Each foot of a walking toy robot needs a bottom that closes the foot shell, lets two driven tyres through and carries a free roller under the toe; one design must serve both feet, 200,000 a year. From the floor under the knee (x rearward, y up, z sideways), the shell is 94.5 by 56.6 mm, from x = -59.5 to 35, and its lower edge runs at y = 17 to x = -39, drops to 14.5 at -36, slopes to 7 at x = 11 and stays level, all at z = ±24; toward the middle it leans up at 3°, to 1.2 mm higher; it takes screws upward at (-20, 14.5, ±21.5). The wheels with their tyres are 23 mm across on an axle at (13, 11.5), at z = ±17 to ±21.8, with a gearbox between them down to y = 2.6; the roller, 12 by 16 mm on a 2 by 24 mm pin, turns at (-42, 6) under a cover screwed on at y = 9, z = ±15. It must pass 1 mm edges, catch the robot when it rocks back, and bear 10 N sideways.

Made symmetric about its middle, one ABS tray with 2 mm walls and a 1.6 mm floor fits either foot and saves a tool.

Its underside is 1.5 mm off the floor, so a 1 mm edge passes under it. Two skids at the heel, x = 24 to 33, come down to 1.3 mm, which leaves 0.3 mm in hand over the highest edge. At 1 mm they would be level with it: the robot's weight squashes the tyres a little, and the skids would then strike a 1 mm edge. The price is that the robot rocks back 3.8° instead of 2.9° before they catch it. Slots 17 by 6.2 mm let the tyres through. Under the gearbox I thin the floor to 1 mm, since nothing else would clear it.

The roller's pin drops into open slots from above, and the cover closes them, so the pin needs no press fit. The cover's screws bite into the same seats.

Two posts rise to y = 14.5 for the screws, with the heads sunk from below. Short ribs at toe and heel stand inside the shell's edge, about 0.8 and 0.5 mm clear of it: they guide the sole on, but the screws locate it, with 0.15 mm of play a side. The screws also bear the 10 N sideways. At the heel's end, 55 mm behind them and with 43 mm between them, it puts √(5² + (10 × 55 / 43)²) = 14 N on each, or 14 / (2.6 × 1.6) = 3.4 N/mm² on the ABS over its head, which yields at about 40. Grooves in the toe suggest a tread.

The part in CadQuery (millimetres):

```python
"""Sole."""

import math
import cadquery as cq

THIN = 1.5
DRAFT = 1
PIN_DRAFT = 0.6
SHUT_OFF = 3  # of windows, where cavity and core meet
HEM_RISE = 1.3  # at the middle: the foot shell's lower edge leans up to this, so that its mould shuts off on it
SKIN_DRAFT = 2.5  # of sculpted shells, at the seam
FIT = 0.05  # a side, between pieces that are set in each other
SECTIONS = 18  # of a sculpted shell
SCREW = (2.6, 8, 4.9, 2.2, 2.05, 5.6)
SMALL_SCREW = (2.2, 6.5, 4.2, 1.8, 1.75, 4.8)
WELL_FLOOR = 1.6
FOOT_HEM = [(-66, 17), (-39, 17), (-36, 14.5), (11, 7), (42, 7)]
SOLE = ((1.5, -55.5, 31.5, 24.2, 24.2, (0.2, 0.95)), (2.4, -57.7, 33, 25.3, 25.3, (0.3, 0.92)), (5.5, -60.3, 34.2, 26.4, 26.4, (0.56, 0.86)), (10, -61.1, 34.8, 27.4, 27.4, (0.8, 0.84)),
        (19, -61.5, 35.3, 28.6, 28.6, (0.86, 0.84)))  # its heel is square, round the tyres
SOLE_WALL = 2
SOLE_SCREW = (-20, 14.5, 21.5)
TREADS = (-13.5, 0, 13.5)
ROLLER_X, ROLLER_R, ROLLER_L, ROLLER_PIN = -42, 6, 16, 24
COVER_Y, COVER_SCREW = 9, 15
SKID = (24, 33, 9, 1.3)  # two under each heel catch the robot when it rocks back, and pass a 1 mm edge on squashed tyres: from, to, off centre, above the floor
TYRE_R = 11.5
WHEEL_W = 5
DRIVE_AT = (13, TYRE_R)
CASE_RIM = 15
WHEEL_Z = CASE_RIM + THIN + 0.3


def tan(degrees):
    return math.tan(math.radians(degrees))


def oblong(x0, x1, y0, y1, radius=0):
    sketch = cq.Sketch().push([((x0 + x1) / 2, (y0 + y1) / 2)]).rect(abs(x1 - x0), abs(y1 - y0)).reset()
    return sketch.vertices().fillet(radius).reset() if radius else sketch


def disc(x, y, radius):
    return cq.Sketch().push([(x, y)]).circle(radius).reset()


def prism(points, z0, z1):
    return cq.Workplane("XY", origin=(0, 0, z0)).polyline(points).close().extrude(z1 - z0)


def eased(rows, count):
    """Rows at even steps, on curves that pass through the given ones and never overshoot them."""
    steps = [math.hypot(b[0] - a[0], max(abs(v - u) for u, v in zip(a[1:4], b[1:4]))) for a, b in zip(rows, rows[1:])]
    rates = [[(v - u) / h for u, v in zip(a, b)] for a, b, h in zip(rows, rows[1:], steps)]
    slopes = [rates[0], *([2 * p * q / (p + q) if p * q > 0 else 0 for p, q in zip(a, b)] for a, b in zip(rates, rates[1:])), rates[-1]]
    out = []
    for i in range(count):
        s, k = i * sum(steps) / (count - 1), 0
        while k < len(steps) - 1 and s > steps[k]:
            s, k = s - steps[k], k + 1
        t, h = s / steps[k], steps[k]
        out.append([(1 + 2 * t) * (1 - t) ** 2 * a + t * (1 - t) ** 2 * h * p + t * t * (3 - 2 * t) * b + t * t * (t - 1) * h * q for a, b, p, q in zip(rows[k], rows[k + 1], slopes[k], slopes[k + 1])])
    return out


def set_in(rows, inset):
    """The rows of the surface that lies inset under the given one."""
    lines = []
    for column, way in ((1, -1), (2, 1), (3, 1)):
        ahead = [cq.Vector(b[0] - a[0], b[column] - a[column]).normalized() for a, b in zip(rows[:1] + rows, rows[1:] + rows[-1:])]
        lines.append([(row[0] + inset * way * d.y, row[column] - inset * way * d.x) for row, d in zip(rows, ahead)])

    def value_at(line, at):
        low, top = 0, len(line)
        while low < top:
            middle = (low + top) // 2
            if at < line[middle][0]:
                top = middle
            else:
                low = middle + 1
        k = min(max(low, 1), len(line) - 1)
        (t0, v0), (t1, v1) = line[k - 1:k + 1]
        return v0 + (v1 - v0) * min(max((at - t0) / (t1 - t0), 0), 1)

    return [(at, value_at(lines[0], at), value_at(lines[1], at), high, *row[4:]) for (at, high), row in zip(lines[2], rows)]


def arch(fullness):
    """Poles of a half section of unit size, each end from an ellipse (0) to nearly square (1)."""
    left, right = ([r + (s - r) * full for r, s in zip((1, 1 + 0.45j, 0.77 + 0.9j, 0.29 + 1.2j), (1, 1 + 1.015j, 1 + 1.015j, 1 + 1.015j))] for full in fullness)
    return right + [-p.conjugate() for p in reversed(left)]


def skin(rows, inset=0.0):
    """A smooth body through rows (Y, X from, X to, height above the seam, below it, fullness)."""
    fine = eased([(*r[:4], *r[5]) for r in rows], 4 * SECTIONS + 1)
    wires = []
    for y, a, b, high, *full in (set_in(fine, inset) if inset else fine)[::4]:
        half, lean = (b - a) / 2, high * tan(SKIN_DRAFT)
        poles = [cq.Vector((a + b) / 2 + p.real * (half - lean * p.imag), y, high * p.imag) for p in arch(full)]
        back = [cq.Vector(p.x, p.y, -p.z) for p in reversed(poles)]
        wires.append(cq.Wire.assembleEdges([cq.Edge.makeBezier(poles), cq.Edge.makeBezier(back)]))
    return cq.Workplane(obj=cq.Solid.makeLoft(wires))


def upright(sketch, y0, y1, draft=0.0):
    """A prism along Y with an outline in (X, -Z), or in (X, Z) on the way down; draft narrows it from y0 to y1."""
    plane = cq.Plane(origin=(0, y0, 0), xDir=(1, 0, 0), normal=(0, y1 - y0, 0))
    return cq.Workplane(plane).placeSketch(sketch).extrude(abs(y1 - y0), taper=draft)


def sole_top():
    """All above the hem."""
    (x0, y0), *between, (x1, y1) = FOOT_HEM
    far = 32
    half = (
        cq.Workplane("XY", origin=(0, 0, -far))
        .polyline([(x0 - 2, y0), *between, (x1, y1), (x1, 30), (x0 - 2, 30)])
        .close()
        .offset2D((far + 1) * tan(SHUT_OFF) + 2 * FIT - HEM_RISE, "intersection")
        .extrude(far, taper=SHUT_OFF)
    )
    return half.union(half.mirror("XY"))


def wheel_sides(way):
    return sorted((way * (WHEEL_Z - 0.6), way * (WHEEL_Z + WHEEL_W + 0.6)))


def wheel_relief(way):
    """Room round the tyre, above its slot."""
    z0, z1 = wheel_sides(way)
    room = cq.Workplane("XY", origin=(*DRIVE_AT, z0)).circle(TYRE_R + 0.7).extrude(z1 - z0)
    return room.cut(upright(disc(0, 0, 60), -5, SOLE[0][0] + 1))


def gearbox_relief():
    return upright(oblong(DRIVE_AT[0] - 5, DRIVE_AT[0] + 5, -WHEEL_Z, WHEEL_Z), SOLE[0][0] + 1, 6)


def make_sole():
    x, y, z = SOLE_SCREW
    floor = SOLE[0][0] + SOLE_WALL
    notches = [upright(oblong(-63, -45, at - 1.8, at + 1.8), 0, 8.5, 3) for at in TREADS]
    notches += [upright(oblong(-25, -9, -1.8, 1.8), 0, 8.5, 3).rotate((0, 0, 0), (0, 1, 0), way * 50).translate((-43, 0, way * 11)) for way in (-1, 1)]
    wells_outside = [upright(disc(x, way * z, SCREW[5] / 2 + 1.45), floor - 1, y, PIN_DRAFT) for way in (-1, 1)]
    seats = [upright(oblong(ROLLER_X - 2.6, ROLLER_X + 2.6, way * (ROLLER_L / 2 + 0.3), way * (COVER_SCREW + 2.5), 0.8), floor - 1, COVER_Y, DRAFT) for way in (-1, 1)]
    toe_key, heel_key = [(-62, 0), (-52, 0), (-52.3, 19.9), (-56.5, 19.9), (-56.7, 15), (-62, 15)], [(27, 0), (36, 0), (36, 6), (32.1, 6), (32, 10.5), (27.1, 10.5)]
    keys = [upright(oblong(-63, 37, way * 8 - 0.7, way * 8 + 0.7), floor - 1, 20, PIN_DRAFT).intersect(prism(key, -10, 10)) for key in (toe_key, heel_key) for way in (-1, 1)]
    x0, x1, off, clear = SKID
    skids = [upright(oblong(x0, x1, way * off - 0.9, way * off + 0.9, 0.8), 7, clear, DRAFT) for way in (-1, 1)]

    sole = skin(SOLE)
    core = skin(SOLE, 0.9)
    for notch in notches:
        sole = sole.cut(notch.cut(core))
    for skid in skids:
        sole = sole.union(skid)
    top = sole_top()
    sole = sole.cut(top).cut(skin(SOLE, SOLE_WALL))

    room = skin(SOLE, 1).union(top)
    for piece in (*wells_outside, *seats, *keys):
        sole = sole.union(piece.intersect(room))

    for way in (-1, 1):
        sole = (
            sole.cut(upright(disc(x, way * z, SCREW[2] / 2 + 0.4), 0, y - WELL_FLOOR, PIN_DRAFT))
            .cut(upright(disc(x, way * z, SCREW[0] / 2 + 0.15), y - 3, y + 1))
            .cut(upright(disc(ROLLER_X, way * COVER_SCREW, SMALL_SCREW[4] / 2 + 0.04), COVER_Y + 0.1, COVER_Y - 5.8, PIN_DRAFT))
            .cut(upright(oblong(DRIVE_AT[0] - 8.5, DRIVE_AT[0] + 8.5, *wheel_sides(way)), 0, 6))
        )
    sole = sole.cut(gearbox_relief()).cut(wheel_relief(-1)).cut(wheel_relief(1))
    sole = sole.cut(upright(oblong(ROLLER_X - ROLLER_R, ROLLER_X + ROLLER_R, -ROLLER_L / 2 - 0.3, ROLLER_L / 2 + 0.3, 0.5), 0, floor + 0.5))
    pin_slot = prism(
        [(ROLLER_X - 1.1, COVER_Y + 1), (ROLLER_X - 1.05, ROLLER_R - 1.05), (ROLLER_X + 1.05, ROLLER_R - 1.05), (ROLLER_X + 1.1, COVER_Y + 1)],
        -ROLLER_PIN / 2 - 0.2,
        ROLLER_PIN / 2 + 0.2,
    )
    return sole.cut(pin_slot.edges("|Z").edges("<Y").fillet(1))


result = make_sole()
```
